Two thin plates form the hub of a spraying drone, with their inner faces 54 mm apart. We need the part that keeps them at that distance round the central hatch; six go into each machine, 360 a year.

From below, an M3 screw comes through the lower plate and reaches 6.5 mm past its inner face. From above, another M3 screw holds the hatch cover and the upper plate, and reaches 8 mm past that plate's inner face. Both lie on one upright axis. The upper screw is undone whenever the hatch is opened.

The battery stands on the upper plate nearby. In a hard landing one of these parts may take about 65 N of its load in compression. The inside of the hub is sealed but may get damp.

A plain round post does this job, turned from 6061-T6 bar and anodised. Its length is the plate gap, 54 mm.

The thread sets the diameter, not the load. At 7 mm there is 2 mm of metal round an M3 thread, and 65 N over the tapped section is only about 2 MPa.

Each end is tapped 9 mm deep, so the longer screw stops 1 mm short of the end of its thread. The tap drill runs 1.5 mm deeper to give the tap room. Both ends are the same, so the post cannot be fitted upside down, and the middle stays solid.

CAD program (build123d, mm):

```python
"""Spacer."""

from build123d import *

PITCH = {3: 0.5, 4: 0.7, 5: 0.8, 6: 1}
HUB_GAP = 54
SPACER_D = 7
SPACER_THREAD = 9
UP = (Align.CENTER, Align.CENTER, Align.MIN)
CUT = Mode.SUBTRACT


def turned(profile):
    """A body of revolution about z from (radius, z) corners."""
    with BuildPart() as part:
        with BuildSketch(Plane.XZ):
            Polygon(*profile, align=None)
        revolve(axis=Axis.Z)
    return part.part


def tapped_hole(d, depth):
    """The room of a blind thread below z = 0, with the tap drill three pitches deeper."""
    core, floor = (d - PITCH[d]) / 2, -depth - 3 * PITCH[d]
    return turned([(0, 0), (d / 2, 0), (d / 2, -depth), (core, -depth), (core, floor), (0, floor - 0.6 * core)])


with BuildPart() as part:
    Cylinder(SPACER_D / 2, HUB_GAP, align=UP)
    with Locations(Pos(0, 0, HUB_GAP), Rot(180, 0, 0)):
        add(tapped_hole(3, SPACER_THREAD), mode=CUT)

result = part.part
```
